After a servo motor's rotor is built it must be balanced by taking metal away, and its magnets and sheets may not be drilled. One of these at each end of the core provides that metal, enough to correct 20 g·mm. It sits on a knurled shaft seat 20.04 mm across, against a core 42 across with ribs to 44; glued magnets reach 48. The front one has 4.5 mm from the core to a fixed bearing seat, and the rear one is backed by a 24 mm collar. It turns at 3,900 rpm. Each year 6,000 are used.

What counts is mass that can be drilled out far from the axis. Brass C360 is heavy, drills cleanly and is not magnetic, so it doesn't extend the flux path past the magnets' ends.

The ring is 44 across, level with the core's ribs, and 2.5 thick, which leaves 2 mm to the bearing seat. A flat-bottomed 5 mm hole 2 deep at 18 mm radius, sunk with a centre-cutting end mill, takes away 0.33 g, or 6 g·mm. A common drill won't do: its point is 1.5 long, so at full width 2 deep it would run 1 mm into the sheets, and with its tip stopped at 2 it takes only half the metal, about 13 g·mm from five holes. Five flat-bottomed ones side by side correct about 26. In aluminium the same holes would give about 8.

It is turned and bored from hollow bar and parted off. The 20 mm bore presses on the knurl, and one face has 0.5 mm chamfers.

The part in CadQuery (millimetres):

```python
"""Balance ring."""

import cadquery as cq

LEAD_IN = 0.5
CORE_BORE = 20
BALANCE_D, BALANCE_T = 44, 2.5


ring = (
    cq.Workplane("XY")
    .circle(BALANCE_D / 2)
    .circle(CORE_BORE / 2)
    .extrude(BALANCE_T)
    .faces(">Z")
    .edges()
    .chamfer(LEAD_IN)
)

result = ring
```
